Needed: a bracket for a position sensor and a small junction box at the end of a trolley beam.

Datum: the middle of the beam's length, on its centreline, seen on its outer face; x runs outward, y up. The beam is 40 mm high, ends at x = 300, and has M5 threads at x = 274 and 292, y = 0. The sensor (180 g) goes behind the bracket, with M5 threads at x = 405, y = 3 and -27. The box (250 g, 80 x 95 mm) goes in front, with M5 threads at x = 360, y = -77 and -107. Wheels turn above y = 25 as far as x = 299. A clamp under the beam ends at x = 256. Six a year, indoors.

Both units can share one flat plate, one on each face, so no bend is needed. I cut it by laser from 5 mm 6061, tumble it and anodise it black.

The outline follows its neighbours. It starts at x = 262, 6 mm past the clamp, and its top stays at y = 16, 9 mm under the wheels. Beyond the beam it widens downward to y = -148 to back the junction box, and runs out to x = 440 in front of the sensor. A sloping edge joins the narrow tongue on the beam to the deep part.

The units weigh under half a kilogram, so two M5 screws 18 mm apart hold it. All six holes are 5.5 mm, and the corners have 5 mm radii.

The part in build123d (millimetres):

```python
"""Sensor plate."""

from functools import cache
from build123d import *

BEAM_L = 600
SENSOR_PLATE_T, SENSOR_SCREWS, SENSOR_AT, JUNCTION_AT = 5, (274, 292), (405, -12), (360, -92)
CLEAR = {3: 3.4, 4: 4.5, 5: 5.5, 6: 6.6, 8: 9, 10: 11, 12: 13.5, 16: 17.5}
Z = Vector(0, 0, 1)
DOWN = (Align.CENTER, Align.CENTER, Align.MAX)
CUT = Mode.SUBTRACT


def at(point, out=Z, across=None):
    """A place whose z points along out."""
    return Location(Plane(origin=point, x_dir=across, z_dir=out))


def on(points, z, out=Z):
    """Places at height z over points of the XY plane."""
    return [at((x, y, z), out) for x, y in points]


def drill(places, d, depth, lead=0):
    """Within a part: holes that go in against each place's z, with a lead-in if given."""
    with Locations(*places):
        Cylinder(d / 2, depth, align=DOWN, mode=CUT)
        if lead:
            Cone(d / 2, d / 2 + lead, lead, align=DOWN, mode=CUT)


BACK_HOLES = [(0, 15), (0, -15)]
SENSOR_UNITS = [(x + u, y + v) for x, y in (SENSOR_AT, JUNCTION_AT) for u, v in BACK_HOLES]


@cache
def make_sensor_plate():
    front, rear, top, low, t = 262, 440, 16, -148, SENSOR_PLATE_T
    with BuildPart() as part:
        with BuildSketch() as outline:
            Polygon((front, top), (front, -top), (BEAM_L / 2, -3 * top), (BEAM_L / 2, low), (rear, low), (rear, top), align=None)
            fillet(outline.vertices(), 5)
        extrude(amount=t)
        drill(on([(x, 0) for x in SENSOR_SCREWS], t), CLEAR[5], t)
        drill(on(SENSOR_UNITS, t), CLEAR[5], t)
    return part.part


result = make_sensor_plate()
```
